This piece leads air into an axial fan, holds its motor and starts to straighten the flow. Distances run downstream from its intake face, in mm, on the fan's axis.

- Housing: grips a 115 rim, 2.5 thick. Two opposite 1.5 thick keys reach in to radius 55.2.
- Fan: 86 across, blades from 13 to 32, hub 46 across ending at 32.5, hollow behind and 42 across inside, with room for the motor's screw heads. Air leaves at 42° to the axis, turning anticlockwise seen from the intake.
- Motor: 40 across, face at 37, pilot 14 across and 2.5 high, four M3 holes on a 25 circle. Its cooling air comes out of four 9 mm vents on a 28 circle, between the screws.
- Next duct: slips over the outside from 60 back to 17, bore 92.2 widening to 93.1. It continues an 87.6 bore, a 45.5 hub and seven axial vanes 1.9 thick. Three ears, on radius 51.5, take 2.9 x 13 screws at 17. One ear is in line with a key; one vane stands 90° clockwise from that ear, seen from the intake.

24,000 rpm, 0.3 Nm, outdoors; 100,000 a year.

The blade gap rules this part: too tight and the fan rubs, too wide and air leaks back. The motor seat and the bore therefore belong in one stiff moulding. I use PA6-GF30, injection moulded along the axis.

The bore tapers from 87.6 to 87.2 mm along the blades, which is also its draft, and leaves 0.6 to 0.8 mm round the fan. The intake flares with a 12 mm radius up to the rim. Two notches in the rim, 2 mm wide, take the housing's keys and with them the motor's reaction.

The motor plate is 3 mm thick and starts at 34 mm, 1.5 mm behind the fan's hub. It has a 14.1 mm pilot hole, four screw holes, and four 9 mm holes that let the cooling air out through that gap.

Seven vanes tie the plate's hub to the shroud. Their noses stand at 42° and they curve to axial by 60 mm. Three bosses, each braced by a 1.5 mm rib, take the next duct's screws.

The model, in FreeCAD:

```python
"""Collector."""

from math import radians, tan
import FreeCAD as App
import Part
from FreeCAD import Vector

WALL = 2.5
RIB = 1.5
DRAFT = 0.6
RIM_R = 57.5
RIM_SEAT = 55
HUB_R = 23
BORE_R = 43.7
VANES = 7
PLATE_X, THROAT, MOTOR_X, COLLECTOR_L, BOSS_X, BOSS_R = 34, 36.5, 37, 60, 17, 51.5
VANE, VANE_INLET, VANE_OFFSET, VANE_FOOT = 1.9, 42, 9, 3  # the guide vanes are curved, so that their noses face the swirl
MOTOR_PILOT = (14, 2.5)
MOTOR_PCD = 25
VENT = 9
VENT_PCD = 28
BOSSES = 3

ORIGIN, AXIS = Vector(0, 0, 0), Vector(1, 0, 0)


def around(count, shape):
    """Copies of a shape, spread evenly about x."""
    return [shape.rotated(ORIGIN, AXIS, 360 * k / count) for k in range(count)]


def rod(radius, start, end, taper_to):
    """A cone along x, on the axis of the first boss."""
    cone = Part.makeCone(radius, taper_to, end - start, Vector(start, BOSS_R, 0), AXIS)
    return cone.rotated(Vector(0, BOSS_R, 0), AXIS, 90)  # turns the seam towards the rib


def turned(points):
    outline = [Vector(x, 0, r) for x, r in points]
    return Part.Face(Part.makePolygon(outline + outline[:1])).revolve(ORIGIN, AXIS, 360)


def fillet_circle(shape, circle_r, radius):
    edges = [e for e in shape.Edges if isinstance(e.Curve, Part.Circle) and abs(e.Curve.Radius - circle_r) < 1e-6]
    return shape.makeFillet(radius, edges)


def before_vane(side, wider, root):
    """All that lies upstream of a guide vane's hollow face (side -1), middle (0) or back (1). It reaches by root into hub and shroud."""
    nose, tail = Vector(THROAT, side * 0.7 - VANE_OFFSET), Vector(COLLECTOR_L, side * VANE / 2)
    knee = Vector(THROAT + VANE_OFFSET / tan(radians(VANE_INLET)) - side, tail.y - 0.3)
    ring = turned([(THROAT, HUB_R - root), (COLLECTOR_L, HUB_R + 0.25 - root), (COLLECTOR_L, BORE_R - 0.4 + root), (THROAT, BORE_R - 0.15 + root)])
    ring = ring.rotated(ORIGIN, AXIS, 180)  # keeps the seam away from the vane
    curve = Part.BezierCurve()
    curve.setPoles([nose, knee, tail])
    sides = Part.makePolygon([tail, Vector(COLLECTOR_L, wider), Vector(THROAT, wider + 1.5), nose])
    outline = Part.Wire([curve.toShape()] + sides.Edges)
    return Part.Face(outline).extrude(Vector(0, 0, RIM_R)).common(ring)


end, pilot = COLLECTOR_L, MOTOR_PILOT[0] / 2 + 0.05
vane = before_vane(-1, VANE_FOOT, 1).cut(before_vane(1, 2 * VANE_FOOT, -0.05))  # leaves a foot at each end, which gives hub and shroud their draft there

# screw bosses, each with a rib to the shroud
spread = BOSS_X * tan(radians(DRAFT))
rib_outline = Part.makePolygon([
    Vector(0, BOSS_R, -RIB / 2 - spread),
    Vector(BOSS_X, BOSS_R, -RIB / 2),
    Vector(BOSS_X, BOSS_R, RIB / 2),
    Vector(0, BOSS_R, RIB / 2 + spread),
    Vector(0, BOSS_R, -RIB / 2 - spread),
])
rib = Part.Face(rib_outline).extrude(Vector(0, -6.5, 0))
boss = rod(2.9 + spread, 0, BOSS_X, 2.9).fuse(rib)

# rim and shroud
shroud = turned([(0, 0), (0, RIM_R), (WALL, RIM_R), (WALL, BORE_R + 2.65), (end, BORE_R + 2.05), (end, 0)])
shroud = fillet_circle(shroud, BORE_R + 2.65, 9.5)
bore = turned([(-1, 0), (-1, RIM_R + 1), (0, RIM_R + 1), (0, BORE_R + 0.25), (THROAT, BORE_R - 0.15), (end, BORE_R + 0.1), (end, 0)])
bore = fillet_circle(bore, BORE_R + 0.25, 12)

# hub with the motor plate
hub = turned([(PLATE_X, pilot), (PLATE_X, HUB_R - 0.2), (THROAT, HUB_R), (end, HUB_R - 0.25), (end, HUB_R - 2.25), (MOTOR_X, HUB_R - 2.5), (MOTOR_X, pilot)])

motor_hole = Part.makeCylinder(1.7, MOTOR_X - PLATE_X, Vector(PLATE_X, MOTOR_PCD / 2, 0), AXIS)
vent = Part.makeCylinder(VENT / 2, MOTOR_X - PLATE_X, Vector(PLATE_X, VENT_PCD / 2, 0), AXIS).rotated(ORIGIN, AXIS, 45)
notch = Part.makeBox(8, 2 * (RIM_R - RIM_SEAT), RIB + 0.5, Vector(-4, RIM_SEAT, -(RIB + 0.5) / 2))

result = (
    shroud.fuse(around(BOSSES, boss))
    .cut(bore)
    .fuse([hub] + around(VANES, vane))
    .cut(around(BOSSES, rod(1.1, WALL, BOSS_X, 1.25)))
    .cut(around(4, motor_hole))
    .cut(around(4, vent))
    .cut(around(2, notch))  # notches for the housing's keys
    .removeSplitter()
)
Part.show(result)
```
